Please design the floor of a sensor head on top of a lifting mast. Origin: the mast's axis; x across, y forward, mm.

Below, it is welded to an aluminium tube, 60 x 100 outside and 3 thick. Inside the tube a lifting rod, 28 across, pushes at (0, -22) with up to 950 N; an M10 screw from above holds it. A gas detector stands on top with M5 feet at (±41, 15), and its 16 mm plug socket points down into the tube at (12, 15).

Two air filters and a probe screw in from below with M10 threads and 12 mm heads. With the mast down, a collar lies 5 mm under the floor from y -76 to 136. A sealing frame on top leaves 100 x 180 open.

The hood slides over the floor: 116 wide inside and 200 long, open fore and aft at the floor, held by M4 screws through its sides at y ±70. Outdoors, in spray. 200 a year.

The M4 screws enter from the side, so the edge must hold a thread. That sets 10 mm of plate, with 3 mm left above and below each screw. It is 6061-T6, because it is welded to an aluminium tube, and is laser-cut to 115.5 x 200 mm. The hood's full inside width, 116 mm, would leave no play to slide it on; 115.5 mm gives 0.25 mm a side.

Lifting asks little. With 950 N between tube walls 54 mm apart, the moment is 12,800 N mm. A strip 50 mm wide, less the 11 mm screw hole, sees about 20 MPa.

A 24 mm hole at (12, 15) takes the detector's socket with room for its plug. It lies inside the tube, about 13 mm clear of the rod.

Filters and probe have one narrow strip to live in. They must clear the collar at y -76 and open inside the sealing frame, which ends at y -90. At y -83, x 0 and ±42, their heads miss the collar by 1 mm and their threads miss the frame by 2 mm. Plate and tube are hard anodised together after welding.

CAD program (CadQuery, mm):

```python
"""Head base."""

import cadquery as cq

MAST_Y = -250
LIFT_Y = -272
HEAD_W = 120
HEAD_L = 200
HOOD_T = 2
HOOD_PLAY = 0.25  # a side, for the hood to slide on
HEAD_PLATE = 10
SNIFFERS = [(-42, -83), (42, -83)]
PROBE_AT = (0, -83)
HUB_Y = -235
PITCH = {3: 0.5, 4: 0.7, 5: 0.8, 6: 1, 8: 1.25, 10: 1.5, 12: 1.75, 16: 2, 20: 2.5}

HOOD_SCREWS = [(-70, 0), (70, 0)]  # along each side face, from its middle


def tap(work, d, depth, points):
    """Blind threads, with the tap drill three pitches deeper."""
    return (
        work.pushPoints(points)
        .hole(d, depth)
        .pushPoints(points)
        .hole(round(d - PITCH[d] + 0.01, 1), depth + 3 * PITCH[d])
    )


HUB_FEET = [(-41, 0), (41, 0)]

part = (
    cq.Workplane("XY")
    .box(HEAD_W - 2 * (HOOD_T + HOOD_PLAY), HEAD_L, HEAD_PLATE, centered=(True, True, False))
    .faces(">Z")
    .workplane(origin=(0, 0, 0))
    .pushPoints([(0, LIFT_Y - MAST_Y)])
    .hole(11)
    .pushPoints([(12, HUB_Y - MAST_Y)])
    .hole(24)
    .pushPoints([(x, HUB_Y - MAST_Y + y) for x, y in HUB_FEET])
    .hole(5)
    .pushPoints([*SNIFFERS, PROBE_AT])
    .hole(10)
)

for side in ("<X", ">X"):
    part = tap(part.faces(side).workplane(origin=(0, 0, HEAD_PLATE / 2)), 4, 10, HOOD_SCREWS)

result = part
```
